The fixed half of a motor's angle sensor weighs 48 g and must be turned by hand to its electrical zero, then held there against shocks of 10 g. It lies in a 37 mm seat; its rim, 37 mm across, stands 0.3 mm above three bosses tapped M3 on a 66 mm circle round the same axis, the first at 30°, and behind the rim its body is 33 mm across. The yearly need is 10,000.

The rim stands 0.3 mm proud of its screw bosses, so a flat spring plate drawn down to them presses on it. With the screws loose the sensor still turns; tightening them locks it without a set screw to mark or shift it.

The plate is a 42 mm ring with three ears, 7 mm wide, out to the screws. Its 33.6 mm bore slips over the body and laps the rim by 1.7 mm all round.

In 0.76 mm spring steel 301, an ear bent 0.3 mm over 11.6 mm presses with at least 3EIδ/L³, about 30 N, so the three give 90 to 110 N. A 10 g shock on 48 g is 5 N. The stress, 500 to 550 MPa, is one that spring strip stands and mild steel would not. One stroke of a compound die blanks the piece, flat.

The part in FreeCAD (millimetres):

```python
"""Resolver clamp."""

import math
import FreeCAD as App
import Part
from FreeCAD import Vector

CLEARANCE = {3: 3.4, 4: 4.5, 5: 5.5}
CLAMP_D, CLAMP_BORE, CLAMP_THICK, CLAMP_CIRCLE, CLAMP_SCREWS, CLAMP_EAR_D = 42, 33.6, 0.76, 66, 3, 7


def polar(radius, angle):
    return radius * math.cos(math.radians(angle)), radius * math.sin(math.radians(angle))


def circle_of(diameter, count, start=0):
    return [polar(diameter / 2, start + 360 * k / count) for k in range(count)]


CLAMP_TURN = 30
CLAMP_HOLES = circle_of(CLAMP_CIRCLE, CLAMP_SCREWS, CLAMP_TURN)
CLAMP_FILLET = 2


def clamp_outline():
    r, ear_r, ear_x = CLAMP_D / 2, CLAMP_EAR_D / 2, CLAMP_CIRCLE / 2
    pitch = 360 / CLAMP_SCREWS

    # Fillet between the disc and the upper side of an ear along +x
    cy = ear_r + CLAMP_FILLET
    cx = math.sqrt((r + CLAMP_FILLET) ** 2 - cy ** 2)
    centre = Vector(cx, cy, 0)
    on_ear = Vector(cx, ear_r, 0)
    on_disc = centre * (r / (r + CLAMP_FILLET))
    middle = centre + (on_ear + on_disc - centre * 2).normalize() * CLAMP_FILLET

    def below(p):
        return Vector(p.x, -p.y, 0)

    # One ear and the piece of disc up to the next ear
    tip = Vector(ear_x, ear_r, 0)
    next_ear = App.Rotation(Vector(0, 0, 1), pitch).multVec(below(on_disc))
    sector = [
        Part.Arc(below(on_disc), below(middle), below(on_ear)).toShape(),
        Part.LineSegment(below(on_ear), below(tip)).toShape(),
        Part.Arc(below(tip), Vector(ear_x + ear_r, 0, 0), tip).toShape(),
        Part.LineSegment(tip, on_ear).toShape(),
        Part.Arc(on_ear, middle, on_disc).toShape(),
        Part.Arc(on_disc, Vector(*polar(r, pitch / 2), 0), next_ear).toShape(),
    ]
    edges = [
        e.rotated(Vector(0, 0, 0), Vector(0, 0, 1), CLAMP_TURN + pitch * k)
        for k in range(CLAMP_SCREWS)
        for e in sector
    ]
    return Part.Face(Part.Wire(edges))


clamp = clamp_outline().extrude(Vector(0, 0, CLAMP_THICK))
holes = [Part.makeCylinder(CLAMP_BORE / 2, CLAMP_THICK + 2, Vector(0, 0, -1))]
for x, y in CLAMP_HOLES:
    holes.append(Part.makeCylinder(CLEARANCE[3] / 2, CLAMP_THICK + 2, Vector(x, y, -1)))
clamp = clamp.cut(holes)

result = clamp
Part.show(result)
```
